A radio antenna has to stand clear above the deck of an outdoor robot, under a nylon cup. This part holds the antenna up and closes the cup's open side.

Datum: the deck's top surface at its front edge, on the antenna's centre line.

- The antenna's axis is level, 97 mm above the deck, and points forward. It has an M12 stud, 10 mm long, with a nut.
- The cup's open side is 62 mm wide and 70 mm high, centred on the antenna, and lies in the plane of the deck's front edge. It takes two 3.5 mm tapping screws from behind, 24 mm to each side of the antenna.
- The deck has two M4 threads, 14 mm to each side and 24 mm back from the edge.
- Cup and antenna weigh about 0.1 kg.
- Rain and spray.
- Two per robot, 100 a year.

The cup needs a flat lid and the deck needs a foot. One sheet with a single bend gives both: 5052, 4 mm thick, laser-cut, bent and anodised.

The upright is 62 mm wide, like the cup, and 132 mm high. It thus ends level with the cup's top edge, 97 + 35 mm above the deck, and covers the whole opening. A 12.4 mm hole takes the antenna's stud, which leaves 6 mm of its 10 mm for the nut. Two 3.9 mm holes beside it pass the cup's screws, so the cup comes off without disturbing the antenna.

The foot runs 36 mm back from the edge, away from the cup, which lies in front of the upright. Its screws can therefore be reached from above with the cup in place.

The model, in CadQuery:

```python
"""Pod stand."""

import cadquery as cq

CLEAR = {3: 3.4, 4: 4.5, 5: 5.5, 6: 6.6, 8: 9, 12: 13}
BEND_R = 4
FRAME_TOP = 660
DECK_T = 4
DECK_FRONT = -50
DECK_Z = FRAME_TOP + DECK_T
POD_H = 70
POD_BOSS = 7
POD_BRACKET_T = 4
UPPER_POD_W, UPPER_POD_AT = 62, (195, DECK_FRONT, 761)
POD_FOOT, POD_FOOT_BOLTS, ANTENNA_STUD = 36, (14, 24), 12
BOTH = (1, -1)


def pod_screws(width):
    return [(s * (width / 2 - POD_BOSS), 0) for s in BOTH]


width = UPPER_POD_W
rise = UPPER_POD_AT[2] - DECK_Z
top = rise + POD_H / 2
bend = BEND_R + POD_BRACKET_T
bolts = [(s * POD_FOOT_BOLTS[0], POD_FOOT_BOLTS[1]) for s in BOTH]

bracket = (
    cq.Workplane("YZ", origin=(-width / 2, 0, 0))
    .moveTo(0, top)
    .lineTo(0, bend)
    .tangentArcPoint((bend, 0), relative=False)
    .lineTo(POD_FOOT, 0)
    .lineTo(POD_FOOT, POD_BRACKET_T)
    .lineTo(bend, POD_BRACKET_T)
    .tangentArcPoint((POD_BRACKET_T, bend), relative=False)
    .lineTo(POD_BRACKET_T, top)
    .close()
    .extrude(width)
)

# antenna stud and pod screws, through the upright
bracket = (
    bracket.copyWorkplane(cq.Workplane("XZ"))
    .pushPoints([(0, rise)])
    .circle((ANTENNA_STUD + 0.4) / 2)
    .cutBlind(-POD_BRACKET_T)
    .copyWorkplane(cq.Workplane("XZ"))
    .pushPoints([(x, rise) for x, _ in pod_screws(width)])
    .circle(3.9 / 2)
    .cutBlind(-POD_BRACKET_T)
)

# bolts through the foot
bracket = (
    bracket.copyWorkplane(cq.Workplane("XY"))
    .pushPoints(bolts)
    .circle(CLEAR[4] / 2)
    .cutBlind(POD_BRACKET_T)
)

result = bracket
```
